A robot's upper arm is a carbon fibre tube, 110 mm outside and 102 mm inside. Your part joins its outer end to the elbow's cast housing.

Datum: the housing's round face, 132 mm across. The tube's end is 50 mm from it. The face has a recess 80 mm across and 2 mm deep, sixteen M6 threads on a 68 mm circle, and two 4 mm pins on a 46 mm circle that stand 6.5 mm out. Seen from the tube and counted anticlockwise from the elbow's axis, the first thread lies at 11.25° and the pins at 112.5° and 292.5°. A cable bush, 24 mm across, lies in the middle of the recess, and a 9 mm cable and a 6 mm hose come through it.

The elbow must come off without harm to the tube. Tools can reach the joint only along the tube, from its far end, through a 94 mm opening. The elbow's axis has to stay parallel to the shoulder's.

For a hard stop, reckon with 800 N m, in bending or in twist. 120 a year.

The tube gets a permanent bond and the housing gets screws, so the elbow can be taken off and the bond stays whole. The adapter is turned from 6061-T6 from both ends.

A spigot of 101.8 mm goes 60 mm into the tube and leaves 0.1 mm of glue all round. In bending, its most loaded line sees 800,000 / (π x 50.9²) / 60 = 1.6 MPa. One 4 mm cross pin, reamed in a jig from the dowel holes, sets the angle between elbow and shoulder while the glue cures.

At the other end, a 15 mm web fits the recess and bears on its floor; the flange outside stays 0.3 mm clear, so only one face seats. Sixteen M6 x 25 screws hold 10 mm in the casting. Their heads lie within 78 mm, so a long driver reaches them down the 94 mm bore. Bending puts about 2.9 kN on the worst one.

A 25 mm hole clears the bush. Its edge toward the tube is rounded to 1 mm, because the cable and hose can rub on it, and a sharp edge would cut into them as the arm moves. Outside, the shape tapers from 132 to 124 mm.

The model, in CadQuery:

```python
"""Elbow adapter. A link's outer end; it is screwed to a housing's branch through the tube, from the link's open inner end."""

import cadquery as cq

CLEAR = {3: 3.4, 4: 4.5, 5: 5.5, 6: 6.6, 8: 9, 10: 11, 12: 13.5}
SLIP = 0.04
BOND = 0.1
LEAD = 0.5
RELIEF = 0.3
RECESS = 2
HUB_SCREWS = 8
LINK_SCREWS = 16
PINS = 2
PIN_PLAY = 0.1

MEDIUM = dict(way=22, link_screw=6, link_circle=68, spigot=80, pin=4, pin_circle=46)
UPPER_TUBE = dict(d=110, wall=4, rear=1)
BOND_LENGTH, SPIGOT_WALL, TUBE_PIN, TUBE_PIN_L = 60, 4, 4, 8
ELBOW_END = dict(foot_d=132, foot=5, collar_d=124, cone=20, length=50, web=13)


def lathe_profile(*corners):
    """Half section of a round piece from (diameter, z) corners; a third number chamfers that corner."""
    spots = [cq.Vector(c[0] / 2, c[1]) for c in corners]
    points = []
    for k, corner in enumerate(corners):
        neighbours = (spots[k - 1], spots[(k + 1) % len(spots)])
        points += [spots[k] + (n - spots[k]).normalized() * corner[2] for n in neighbours] if len(corner) > 2 else [spots[k]]
    return [(p.x, p.y) for p in points]


def tube_seat(end, tube):
    """Diameter and bore of the spigot that the tube is bonded over, and the level of its tip."""
    spigot = tube["d"] - 2 * tube["wall"] - 2 * BOND
    return spigot, round(spigot) - 2 * SPIGOT_WALL, end["length"] + BOND_LENGTH


s, end, tube = MEDIUM, ELBOW_END, UPPER_TUBE
(spigot, bore, tip), way = tube_seat(end, tube), s["way"] + 3
foot_d, collar_d, length, web = end["foot_d"], end["collar_d"], end["length"], end["web"]

profile = lathe_profile(
    (way, -RECESS, LEAD), (s["spigot"] - SLIP, -RECESS, LEAD), (s["spigot"] - SLIP, RELIEF),
    (foot_d, RELIEF, LEAD), (foot_d, end["foot"]), (collar_d, end["cone"]),
    (collar_d, length, 1), (spigot, length), (spigot, tip, 1), (bore, tip, LEAD), (bore, web), (way, web))
adapter = cq.Workplane("XZ").polyline(profile).close().revolve(360, (0, 0, 0), (0, 1, 0))

# cable and hose can rub on this edge
adapter = adapter.edges(cq.selectors.BoxSelector((-way, -way, web - 1), (way, way, web + 1), boundingbox=True)).fillet(1)

web_top = cq.Workplane("XY", origin=(0, 0, web))
adapter = (
    adapter.copyWorkplane(web_top)
    .polarArray(s["link_circle"] / 2, 180 / LINK_SCREWS, 360, LINK_SCREWS)
    .hole(CLEAR[s["link_screw"]], web + RECESS)
)
adapter = (
    adapter.copyWorkplane(web_top)
    .polarArray(s["pin_circle"] / 2, 90 + 180 / HUB_SCREWS, 360, PINS)
    .hole(s["pin"] + PIN_PLAY, web + RECESS)
)

# a pin through tube and spigot clocks the bond, on the tube's rear side
end_pin = cq.Workplane("YZ", origin=(tube["rear"] * tube["d"] / 2, 0, length + BOND_LENGTH / 2))
adapter = adapter.copyWorkplane(end_pin).pushPoints([(0, 0)]).hole(TUBE_PIN, 2 * TUBE_PIN_L)

result = adapter
```
